We need the arm that carries a tilting stereo camera rig in front of a robot's mast. Take the rig's pivot as datum. The arm runs back from it and down at 22.5° to the horizontal. The hinge's flat end lies 16 mm behind the pivot, square to the arm. It is 25.4 mm square and has two tongues, 22 mm long, that enter slots in the arm's top and bottom. Their necks are 6 mm wide and their heads 12 mm, behind lips of 2.2 mm.

Two side plates, 25.4 mm apart, hold the arm to the mast. Their M5 screws sit 48 and 75 mm from the pivot and go into T-nuts for a 6.5 mm slot. The mast's front face is upright, 98 mm behind the pivot. The rig weighs about 0.9 kg, has its centre of mass about 75 mm from the pivot and tilts forward up to 52° from upright; allow for 3 g bumps. Indoor use, two arms a year.

Tongues above and below and T-nuts at both sides call for a slot in each of four faces. Stock 25.4 mm T-slot extrusion in 6063-T6 has exactly that, so I saw off a length. No other machining is needed.

The length is the only size left to choose. The arm starts at the hinge's face, 16 mm from the pivot. At 84 mm long it ends 100 mm from the pivot. Its upper rear edge then lies 100 x cos 22.5° + 12.7 x sin 22.5° = 97.2 mm behind the pivot, which leaves 0.8 mm to the mast. That is nearly all the length there is, and it puts the rear screw 25 mm from the arm's end.

In a 3 g bump the rig pulls with 0.9 x 3 x 9.81 = 26 N. At the first screw, 48 mm away, that is 1.3 N m, or about 3 N m with the rig tilted right down, which is little for this section. The joints set its size, not the load.

CAD program (FreeCAD, mm):

```python
"""Stereo arm: z = 0 is its rear end, 100 mm from the pivot, and z runs along the arm to the hinge."""

import FreeCAD as App
import Part
from FreeCAD import Vector

BEAM = 25.4
HALF = BEAM / 2
BEAM_R, SLOT_R = 2, 0.5
SLOT, LIP, SLOT_INSIDE, SLOT_DEPTH = 6.5, 2.2, 14.2, 8.2
WEB_OFFSET = 1.6  # half a diagonal web, measured along a face
BEAM_BORE = 5
ARM = 84


def beam(length):
    inner, floor, wide = HALF - LIP, HALF - SLOT_DEPTH, SLOT_INSIDE / 2
    flank = [(HALF + 1, SLOT / 2), (inner, SLOT / 2), (inner, wide), (wide + WEB_OFFSET, wide), (floor, floor - WEB_OFFSET)]
    outline = [Vector(u, v, 0) for u, v in flank + [(u, -v) for u, v in reversed(flank)]]
    slot = Part.Face(Part.makePolygon(outline + outline[:1])).extrude(Vector(0, 0, length))

    body = Part.makeBox(BEAM, BEAM, length, Vector(-HALF, -HALF, 0))
    body = body.makeFillet(BEAM_R, [e for e in body.Edges if e.Length > BEAM + 1])
    body = body.cut([slot.rotated(Vector(0, 0, 0), Vector(0, 0, 1), angle) for angle in (0, 90, 180, 270)])

    # the long edges of the slots, without those of the beam's rounded corners
    slot_edges = [
        e for e in body.Edges
        if e.Length > BEAM + 1 and min(abs(e.CenterOfMass.x), abs(e.CenterOfMass.y)) < HALF - BEAM_R - 1
    ]
    body = body.makeFillet(SLOT_R, slot_edges)
    return body.cut(Part.makeCylinder(BEAM_BORE / 2, length))


result = beam(ARM)
Part.show(result)
```
